- Leads a tap's shank watertight through the side of a round stainless water tank in a stove.
- Tank: 150 mm outside diameter, 1 mm wall.
- Datum: the end of a steel sleeve, 30 mm outside and 22 mm inside, 5 mm in front of the tank's foremost line. The part bears on it.
- Shank: 20.96 mm, plain at first, with a G1/2 thread from 9 to 24 mm behind the datum.
- Seal: silicone O-ring 20 x 2.5 mm on the plain part.
- A nut, 27 mm across flats and 5 mm high, tightens from inside the tank against this part.
- Water up to 100 °C, 0.02 bar; flue gas outside. Hand forces go into the sleeve.
- 2,000 a year.

It joins a stainless tank and sits in hot water, so I turn it from 304 bar and TIG-weld it in. At 30 mm across it matches the sleeve's end.

The O-ring lies in a recess in the front face, 25 mm across and 3.4 mm deep, which the sleeve closes. Between recess and shank are (25 - 20.96) / 2 = 2.02 mm, so the 2.5 mm ring is squeezed 19%, and it has room to swell sideways. A small taper at the mouth leads it in. Behind it the bore is 21.25 mm, 0.15 mm clear of the shank all round.

The length is 16 mm. That puts the nut 16 to 21 mm behind the datum, wholly on the thread, and brings the rear face at least 8 mm inside the curved wall, so the nut sits on a flat. The wall round the recess is 2.5 mm thick.

The part in CadQuery (millimetres):

```python
"""Socket."""

import cadquery as cq

SOCKET_D = 30
SOCKET_L = 16
SOCKET_BORE = 21.25
GLAND_D = 25
GLAND_L = 3.4
GLAND_LEAD = 0.3
GLAND_FILLET = 0.4

r, gland = SOCKET_BORE / 2, GLAND_D / 2

# Half section of the wall, turned about Z
socket = (
    cq.Workplane("XZ")
    .moveTo(gland + GLAND_LEAD, 0)
    .lineTo(gland, 2 * GLAND_LEAD)
    .lineTo(gland, GLAND_L - GLAND_FILLET)
    .tangentArcPoint((gland - GLAND_FILLET, GLAND_L), relative=False)
    .lineTo(r, GLAND_L)
    .lineTo(r, SOCKET_L)
    .lineTo(SOCKET_D / 2, SOCKET_L)
    .lineTo(SOCKET_D / 2, 0)
    .close()
    .revolve(360, (0, 0, 0), (0, 1, 0))
)

result = socket
```
